Needed at 200 a year: the post that holds up the middle of a glazed kiosk's roof on each side, with about 300 N on it because the roof overhangs to the front. It stands between welded rails 40 mm square, from the top of the lower ones to the underside of the upper ones, 1,046 mm apart; a glass pane slides past in a track whose inner side is 40.6 mm outboard of the face that the cabin's sheet back wall is fixed to. That wall's side flange has M4 screws on the post's centre line, 95, 545 and 945 mm above the lower end, and a pane bolt's case, 34 x 24 mm, is welded to the rear face at 595 mm. The flange stands 2 mm off the post on shim washers. At the post's foot the counter and deck sheets stop 1 mm short of its front, inner and rear faces, and at its top the ceiling sheet stops 0.5 mm short of its front face.

Between the face that the back wall is fixed to and the track there is 40.6, so a 40 mm square tube fits with 0.6 to spare beside the track. I use S235 with a 2 mm wall, sawn to 1,046. At a screw hole some 280 mm² is left, and 300 N makes about 1 MPa, so the load doesn't set the size. The rear face is wide enough for the 34 mm bolt case.

The inner face has three holes of 6.1 with a 6.8 countersink. They take M4 rivet nuts, as a 2 mm wall is too thin for a thread, and their heads lie flush under the flange's shims. The holes are on the centre line and on the inner face of either post, so left and right are the same piece. Both ends are welded to the rails, but a square-cut end leaves no room for the weld: a fillet with a 2 mm throat stands out 2.8, against 0.6 to the track and 0.5 to 1 to the sheets. So the front, inner and rear edges of both ends have a bevel of 1.5 x 45°; the weld fills it and is then dressed flush with the tube. The outboard edge stays square and unwelded. That leaves about 100 mm of weld with a throat of 1 mm, and 300 N puts about 3 MPa on it.

The part in build123d (millimetres):

```python
"""Cabin upright, drawn lying along x with the origin at mid-length: its lower end is at x = -523 and its inner face at z = 20."""

from build123d import *

HALF_W = 600
HALF_D = 625
SKIN = 1.5
SHEET = 2
STOUT = 3
TOOL_T = 4
STAND_T = 5
EDGE_BREAK = 0.3  # cut edges that a hand meets are brushed
TRIM = 14
COUNTER_Z, CEILING_Z = 857, 1900
SILL_Z = COUNTER_Z - TRIM
EAVES_Z = CEILING_Z + TRIM
CABIN_X, CABIN_Y = HALF_W - TRIM, HALF_D - TRIM
PARTITION_Y = 140
MENU_X = 241
MENU_Z = 1650
SCREEN_AT = (405, -677, 965)
MACHINE_Y = 108
MACHINE_W = 430
STATION_X = 425
LIFT_Y = 300
CASTER_X = 405
CASTER_H = 94
TUBE = 40
TUBE_WALL = 2
ARM_RAIL_WALL = 4
WELD_BEVEL = 1.5  # at 45 degrees; the weld fills it and is dressed flush
RIVET_HOLE = (6.1, 6.8)
CASTER_PLATE = 8
FLOOR_Z = CASTER_H + CASTER_PLATE
PAN_Z = FLOOR_Z + TUBE + SKIN
LOW_Z, MID_Z, TOP_Z = FLOOR_Z + TUBE / 2, COUNTER_Z - SHEET - TUBE / 2, CEILING_Z + 1 + TUBE / 2  # rail centres
UNDER_Z, SOFFIT_Z = MID_Z - TUBE / 2, TOP_Z - TUBE / 2 - SKIN
RAIL_X, FRONT_Y, REAR_Y, CROSS_Y, BROW_Y = CABIN_X - SHEET - TUBE / 2, -CABIN_Y + SHEET + TUBE / 2, 585, PARTITION_Y + TUBE / 2, -563
INNER_X, BACK_Y = RAIL_X - TUBE / 2, REAR_Y + TUBE / 2
DECK_SEAM, STAND_Y, RINSER_Y, BEARER_X, MID_RAIL_Y = 166, 345, 20, 175, -130
TRACK_ROOM = 10
PARTITION_X = INNER_X - TRACK_ROOM
SHIM = 2
PIVOT_Z = (200, 740)
PIVOT_SCREWS = 24
SHUTTER_Y = -595
HATCH_RAIL = 380
GUIDE_T = 6
GUIDE_SCREWS = 282
SLIDE_SCREWS = 60
SWITCHES = {"hatch": (95, FRONT_Y + 11), "front": (-380, FRONT_Y - 11)}
SWITCH_SCREWS = 44
DOOR_Z = (554, 1460)
HINGE_X = 568
HINGE_Z = 330
PLATE_X = -14
DIN_Z = (615, 432, 250)
DIN_Y = 190
DIN_SCREWS = (-275, -100, 100, 275)
HOOD_Z = 724
ANGLE_HOLE = 30
CLEAT_Y = 450
CONTROLLER_Y = (-380, -110)
PUMP_Y = -70
FRIDGE_AT = (-300, 335)
FRIDGE_W = 330
TRAY_H = 80
NEST_Z = PAN_Z + TRAY_H
SWING_AT = (285, 115)
SWING_FLANGE = (78, 46, 4)
SWING_SCREWS = 64
ARM_RAIL_Y = (-300, -100)
CUT = Mode.SUBTRACT
X, Y, Z = Vector(1, 0, 0), Vector(0, 1, 0), Vector(0, 0, 1)
SIDES = (-1, 1)


def grid(wide, high, x=0, y=0):
    return [(x + i * wide / 2, y + k * high / 2) for i in SIDES for k in SIDES]


def facing(point, way):
    """A place on a face, with z out of the material."""
    return Plane(point, z_dir=way).location


def spot(place, x=0, y=0, z=0):
    return (place * Pos(x, y, z)).position


def along(place, way=Z):
    return spot(place, *way) - place.position


def local(place, places):
    return [place.inverse() * p for p in places]


SWING = Pos(*SWING_AT, COUNTER_Z)
BREWER, FRIDGE = Pos(0, MACHINE_Y, COUNTER_Z), Pos(*FRIDGE_AT, PAN_Z)
ANGLES = {
    "plate": [Pos(PLATE_X - SHEET, y, UNDER_Z) * Rot(0, 180, 0) for y in (*ARM_RAIL_Y, CROSS_Y)],
    "machine": [BREWER * Pos(s * MACHINE_W / 2, 410) * Rot(0, 0, 90 - 90 * s) for s in SIDES],
    "fridge": [FRIDGE * Pos(-FRIDGE_W / 2, s * 120) * Rot(0, 0, 180) for s in SIDES],
}
ANGLE_FOOT, ANGLE_SLOT = facing((ANGLE_HOLE, 0, TOOL_T), Z), facing((TOOL_T, 0, ANGLE_HOLE), X)
DOORS = {f"{level} {side} door": (s, z) for s, side in zip(SIDES, ("left", "right")) for z, level in zip(DOOR_Z, ("lower", "upper"))}
ROOF_REACH = 54
ROOF_BRACKETS = [Pos(x, y, TOP_Z + TUBE / 2) * Rot(0, 0, 180 * (x > 0)) for x, y in grid(2 * RAIL_X, 900) + [(-ROOF_REACH, MID_RAIL_Y), (-ROOF_REACH, CROSS_Y)]]
FIXINGS = {
    "pan": [facing((x, y, PAN_Z), Z) for x in (-450, -150, 150, 450) for y in (FRONT_Y, REAR_Y)],
    "plate foot": [facing((0, y, PAN_Z + SHEET), Z) for y in (-400, 60, 440)],
    **{f"{name} angles": [heel * ANGLE_FOOT for heel in heels] for name, heels in ANGLES.items()},
    **{f"{name} slots": [heel * ANGLE_SLOT for heel in heels] for name, heels in ANGLES.items()},
    "hood": [facing((PLATE_X + SKIN, y, HOOD_Z + 12), X) for y in (-50, 220, 460)],
    "rails": [facing((PLATE_X + 1, DIN_Y + y, z), X) for z in DIN_Z for y in DIN_SCREWS],
    "controllers": [facing((CASTER_X, y + s * 112, PAN_Z + SHEET), Z) for y in CONTROLLER_Y for s in SIDES],
    "pump": [facing((-CASTER_X, PUMP_Y + s * 95, NEST_Z + SHEET), Z) for s in SIDES],
    "counter": [facing((s * x, y, COUNTER_Z), Z) for s in SIDES for x, y in ((RAIL_X, -420), (RAIL_X, 40), (220, FRONT_Y))],
    "rinser": [facing((s * 112, RINSER_Y, COUNTER_Z + SKIN), Z) for s in SIDES],
    "deck": [facing((s * x, y, COUNTER_Z), Z) for s in SIDES for x, y in ((260, DECK_SEAM + 7), (450, REAR_Y))],
    "lifts": [facing((s * STATION_X + k * 43, LIFT_Y, COUNTER_Z + 4), Z) for s in SIDES for k in SIDES],
    "stands": [facing((s * STATION_X + k * 55, STAND_Y + 32, COUNTER_Z + STAND_T), Z) for s in SIDES for k in SIDES],
    "swing": [SWING * Pos(s * SWING_SCREWS / 2, 0, SWING_FLANGE[2]) for s in SIDES],
    "partition foot": [facing((s * 300, PARTITION_Y + 14, COUNTER_Z + SKIN), Z) for s in SIDES],
    "partition sides": [facing((s * (PARTITION_X - SHIM - SKIN), CROSS_Y, z), -s * X) for s in SIDES for z in (950, 1400, 1800)],
    "menus": [facing((x, PARTITION_Y + SKIN, z), Y) for s in SIDES for x, z in grid(100, 170, s * MENU_X, MENU_Z + 3)],
    "ceiling": [facing((s * x, y, SOFFIT_Z), -Z) for s in SIDES for x, y in ((RAIL_X, -400), (RAIL_X, 0), (340, BROW_Y), (340, MID_RAIL_Y))],
    "posts": [facing((s * CABIN_X, y, z), s * X) for s in SIDES for y in (-555, -495) for z in (SILL_Z - TRIM, EAVES_Z + TRIM)],
    "cabin sides": [facing((s * CABIN_X, y, z), s * X) for s in SIDES for y in (220, 500) for z in (SILL_Z - TRIM, EAVES_Z + TRIM)],
    "lower cleats": [facing((s * RAIL_X, y, FLOOR_Z + TUBE + SHEET), Z) for s in SIDES for y in (-CLEAT_Y, CLEAT_Y)],
    "cleats": [facing((s * RAIL_X, y, UNDER_Z - SHEET), -Z) for s in SIDES for y in (-CLEAT_Y, CLEAT_Y)],
    "pivots": [facing((INNER_X + STOUT, FRONT_Y + TUBE, z + s * PIVOT_SCREWS / 2), X) for z in PIVOT_Z for s in SIDES],
    "guides": [facing((s * GUIDE_SCREWS / 2, SHUTTER_Y, z), way) for z, way in ((COUNTER_Z + GUIDE_T, Z), (UNDER_Z - GUIDE_T, -Z)) for s in SIDES],
    "slide": [facing((s * SLIDE_SCREWS / 2, FRONT_Y + TUBE / 2 + TOOL_T, MID_Z), Y) for s in SIDES],
    "switches": [facing((x + s * SWITCH_SCREWS / 2, y, UNDER_Z - STOUT), -Z) for x, y in SWITCHES.values() for s in SIDES],
    "mullion": [facing((s * 96, BACK_Y + SHEET, z), Y) for s in SIDES for z in (LOW_Z, MID_Z, TOP_Z)],
    "hinges": [facing((s * HINGE_X, BACK_Y + STOUT, z + k * HINGE_Z + e * 52), Y) for s, z in DOORS.values() for k in SIDES for e in SIDES],
    "roof brackets": [facing(spot(place, z=SHEET), Z) for place in ROOF_BRACKETS],
    "screen stand": [facing((SCREEN_AT[0] + s * 20, FRONT_Y, COUNTER_Z + STAND_T), Z) for s in SIDES],
}


def fixings(place, *names):
    return local(place, [p for name in names for p in FIXINGS[name]])


def across(y, z):
    return 2 * INNER_X, Pos(0, y, z)


def lengthwise(x, z, front):
    rear = REAR_Y - TUBE / 2
    return rear - front, Pos(x, (front + rear) / 2, z) * Rot(0, 0, 90)


def upright(x, y, bottom, top):
    return top - bottom, Pos(x, y, (bottom + top) / 2) * Rot(0, 0, 180 * (x < 0)) * Rot(0, -90, 0)


FRAME = {
    "Runner": [lengthwise(s * CASTER_X, LOW_Z, FRONT_Y + TUBE / 2) for s in (0, -1, 1)],
    "Base rail": [across(y, LOW_Z) for y in (FRONT_Y, REAR_Y)],
    "Front upright": [upright(s * (RAIL_X - TUBE), FRONT_Y + TUBE, FLOOR_Z, MID_Z + TUBE / 2) for s in SIDES],
    "Rear upright": [upright(s * RAIL_X, REAR_Y, FLOOR_Z, TOP_Z + TUBE / 2) for s in SIDES],
    "Base side rail": [lengthwise(s * RAIL_X, LOW_Z, BROW_Y - TUBE / 2) for s in SIDES],
    "Counter side rail": [lengthwise(s * RAIL_X, MID_Z, BROW_Y - TUBE / 2) for s in SIDES],
    "Front rail": [(INNER_X - HATCH_RAIL / 2, Pos(s * (INNER_X + HATCH_RAIL / 2) / 2, FRONT_Y, MID_Z)) for s in SIDES],
    "Hatch rail": [(HATCH_RAIL, Pos(0, FRONT_Y, MID_Z))],
    "Counter rail": [across(REAR_Y, MID_Z)],
    "Partition rail": [across(CROSS_Y, MID_Z)],
    "Deck bearer": [lengthwise(s * BEARER_X, MID_Z, CROSS_Y + TUBE / 2) for s in SIDES],
    "Arm rail": [across(y, MID_Z) for y in ARM_RAIL_Y],
    "Cabin upright": [upright(s * (RAIL_X - TRACK_ROOM), CROSS_Y, MID_Z + TUBE / 2, TOP_Z - TUBE / 2) for s in SIDES],
    "Roof side rail": [lengthwise(s * RAIL_X, TOP_Z, BROW_Y - TUBE / 2) for s in SIDES],
    "Roof rail": [across(y, TOP_Z) for y in (BROW_Y, MID_RAIL_Y, CROSS_Y, REAR_Y)],
}


def outline_of(points, plane):
    with BuildSketch(plane) as outline:
        with BuildLine():
            Polyline(*points, close=True)
        make_face()
    return outline.sketch


def turned(*steps, mode=Mode.ADD):
    """A half section of (diameter, z), or (diameter, z, chamfer), revolved about z."""
    corners, points = [Vector(s[0] / 2, s[1]) for s in steps], []
    for k, (corner, step) in enumerate(zip(corners, steps)):
        beside = corners[k - 1], corners[(k + 1) % len(corners)]
        points += [corner + (b - corner).normalized() * step[2] for b in beside] if len(step) > 2 else [corner]
    revolve(outline_of(points, Plane.XZ), Axis.Z, mode=mode)


def holes(places, d, depth, blind=False, sink=0):
    """Drilled holes; a blind one ends in the drill's point."""
    mouth = [(sink + 0.4, 0.2), (d, (d - sink) / 2)] if sink else [(d, 0)]
    with BuildPart() as tool:
        turned((0, mouth[0][1]), *mouth, (d, -depth), (0, -depth - 0.3 * d * blind))
    with Locations(*places):
        add(tool.part, mode=CUT)


def member_wall(name):
    return ARM_RAIL_WALL if name == "Arm rail" else TUBE_WALL


def landings(length, place):
    """Where fixings land on one tube, in the tube's own coordinates."""
    for seat in fixings(place, *FIXINGS):
        way = along(seat)
        lift = seat.position.dot(way) - TUBE / 2
        at = seat.position - way * lift
        if abs(way.X) < 0.1 and 0 < lift < 9 and abs(at.X) < length / 2 and max(abs(at.Y), abs(at.Z)) < TUBE / 2 + 0.1:
            yield facing(at, way)


def member_holes(name):
    """A tube has the holes of all its copies."""
    return list({tuple(round(v) for v in at.position): at for tube in FRAME[name] for at in landings(*tube)}.values())


name = "Cabin upright"
open_ends = False

length, wall = FRAME[name][0][0], member_wall(name)
with BuildPart() as part:
    with BuildSketch(Plane.YZ):
        RectangleRounded(TUBE, TUBE, wall + 1)
        RectangleRounded(TUBE - 2 * wall, TUBE - 2 * wall, 1, mode=CUT)
    extrude(amount=length / 2, both=True)
    if open_ends:
        chamfer(part.faces().filter_by(Axis.X).edges(), EDGE_BREAK)
    for s in SIDES:  # front, rear and inner edges of each end; the outboard one, at z = -20, isn't welded
        for y, z in ((-1, 0), (1, 0), (0, 1)):
            edge = Vector(s * length / 2, y * TUBE / 2, z * TUBE / 2)
            split(bisect_by=Plane(edge - X * (s * WELD_BEVEL), z_dir=(s, y, z)), keep=Keep.BOTTOM)
    d, sink = RIVET_HOLE if wall == TUBE_WALL else (4, 0)
    if places := member_holes(name):
        holes(places, d, wall + 1, sink=sink)

result = part.part
```
